- Holds a straight welding torch beside a robot's tool flange. Datum: the top of a steel bracket plate, 12 thick and 24 wide at its end, on which the post stands.
- Torch axis: parallel to the post, 39 from its centre line.
- Two torch clamps, each 22 high, centred 75 and 117 above the datum. Each has a fork 20.4 wide and 14.5 deep that goes over the post; the fork's floor is 31 from the torch axis, with an M6 thread in it.
- Gusset: 4 thick, welded to the plate and to the middle of the post's face away from the torch, up to 56 above the datum.
- Load: 150 N sideways at the torch's tip, 221 above the datum.
- Heat, spatter and knocks close to the arc. One per robot, 800 a year.

The clamps' forks ask for a straight bar with flat sides, 20 wide, and that is a stock size. The post is sawn from 16 x 20 cold-drawn flat bar in S235, drilled and tumbled. Drawn bar is 20 h11 wide, which leaves at least 0.4 in the forks for paint and play; hot-rolled bar may be 20.75 and not go in. It is welded to the steel plate and the gusset and then painted.

The 16 mm side points to the torch, so its face lies 39 - 8 = 31 from the torch axis and meets the floors of the forks. Two 6.6 holes go through at 75 and 117. An M6 x 25 screw passes the 16 and has 9 mm left for the clamp's thread.

At the foot the load gives 150 x 0.221 = 33 N m. Over the 20 mm width that is 33,000 / 1,067 = 31 MPa. Toward or away from the torch the post is only 16 deep, which gives 33,000 / 853 = 39 MPa even without the gusset's help. Both are low enough for a welded joint. The length of 137 ends 9 mm above the upper clamp.

CAD program (build123d, mm):

```python
"""Bracket post."""

from functools import cache
from build123d import *

CLEARANCE = {3: 3.4, 4: 4.5, 5: 5.5, 6: 6.6, 8: 9, 10: 11, 12: 13.5, 16: 18}
COUNTERBORE = {3: 6.5, 4: 8, 5: 10, 6: 11, 8: 15, 10: 18}
MOUNT_T = 10
SENSOR_L = 30
BRACKET_T = 12
POST_SECTION = (16, 20)
POST_L = 137
TORCH_CLAMPS = (-127, -169)
X = Vector(1, 0, 0)
Y = Vector(0, 1, 0)
UP = (Align.CENTER, Align.CENTER, Align.MIN)


def facing(x, y, z, normal):
    """A place on a face, its z pointing out of the metal."""
    return Plane((x, y, z), x_dir=Y if abs(normal.X) > 0.99 else (X - normal * normal.X), z_dir=normal).location


def feature(part, kind, places, cutter, **sizes):
    places = places if isinstance(places, list) else [places]
    add([cutter.moved(at) for at in places], mode=Mode.SUBTRACT)
    vars(part).setdefault("features", []).append(dict(kind=kind, places=places, **sizes))


def finished(part):
    piece = part.part
    piece.features, piece.profile = vars(part).get("features", []), vars(part).get("profile")
    return piece


def plug(d, depth, rise=0.0):
    return Solid.make_cylinder(d / 2, depth + rise, Plane((0, 0, -depth)))


def drilled(part, at, d, depth, through=True, ream=False, rise=0):
    feature(part, "hole", at, plug(d, depth, rise), d=d, depth=depth, through=through, ream=ream, rise=rise)


def spot_faced(part, at, d, depth):
    feature(part, "counterbore", at, plug(d, depth), d=d, depth=depth, rise=0)


def cleared(part, at, m, depth, sunk=0, wide=0):
    """Clearance holes for screws of size m; sunk and wide: depth and, if it isn't the usual one, diameter of the counterbore."""
    if sunk:
        spot_faced(part, at, wide or COUNTERBORE[m], sunk)
    drilled(part, at, CLEARANCE[m], depth)


BRACKET_Z = MOUNT_T + SENSOR_L
POST_Z = BRACKET_Z + BRACKET_T


@cache
def make_bracket_post():
    with BuildPart() as part:
        Box(*POST_SECTION, POST_L, align=UP)
        cleared(part, [facing(-POST_SECTION[0] / 2, 0, -z - POST_Z, -X) for z in TORCH_CLAMPS], 6, POST_SECTION[0])
    return finished(part)


result = make_bracket_post()
```
